A prosthetic knee's axle floats in bonded inserts in a plastic frame. A cap at each end keeps it from sliding out and covers the joint.

- The frame has a flat seat around the axle, which reaches at least 12 mm from its centre. The insert is flush with it, 15 mm outside and 12 mm inside.
- The axle's end lies 0.05 mm below the seat and has an M6 thread.
- The screw is a button head, 10.5 mm across and 3.3 mm high.
- Sideways loads on the knee are taken elsewhere; the cap only locates the axle.
- Worn under trousers: no sharp edge, and cap and screw together no more than 5 mm proud of the seat.
- Must come off for service. 2,000 a year.

The cap has to bridge from the axle to the frame, so it must be wider than the 15 mm insert. At 21 mm it rests on the insert and on a 3 mm ring of frame around it. As the axle lies 0.05 mm below the seat, the screw pulls the cap against the seat and doesn't clamp the axle's end first.

It is turned from 6061 and anodised black. It is 2.5 mm thick, with a dish 1.2 mm deep for the screw's head. The head then stands 1.3 + 3.3 = 4.6 mm above the seat; on a flat cap it would stand 5.8 mm and miss the limit. The dish's floor is 13.2 mm across, which leaves room round the head, and its wall slopes, so dirt washes out. The outer edge is rounded at 1.5 mm for the trousers' sake.

The part in FreeCAD (millimetres):

```python
"""Axle cap."""

import math
import FreeCAD as App
import Part
from FreeCAD import Vector

AXLE_CAP_D, AXLE_CAP_T, AXLE_CAP_RECESS = 21, 2.5, 1.2

floor = AXLE_CAP_T - AXLE_CAP_RECESS
outer = AXLE_CAP_D / 2
corner = 1.5
bend = corner * (1 - math.sqrt(0.5))

# Half section in the XZ plane, with the rounded outer corner drawn in
rim = Part.Arc(
    Vector(outer, 0, AXLE_CAP_T - corner),
    Vector(outer - bend, 0, AXLE_CAP_T - bend),
    Vector(outer - corner, 0, AXLE_CAP_T),
).toShape()
sides = Part.makePolygon([
    Vector(outer - corner, 0, AXLE_CAP_T),
    Vector(7.8, 0, AXLE_CAP_T),
    Vector(7.8 - AXLE_CAP_RECESS, 0, floor),
    Vector(3.2, 0, floor),
    Vector(3.2, 0, 0),
    Vector(outer, 0, 0),
    Vector(outer, 0, AXLE_CAP_T - corner),
])
profile = Part.Face(Part.Wire([rim] + sides.Edges))
cap = profile.revolve(Vector(0, 0, 0), Vector(0, 0, 1), 360)

result = cap
Part.show(result)
```
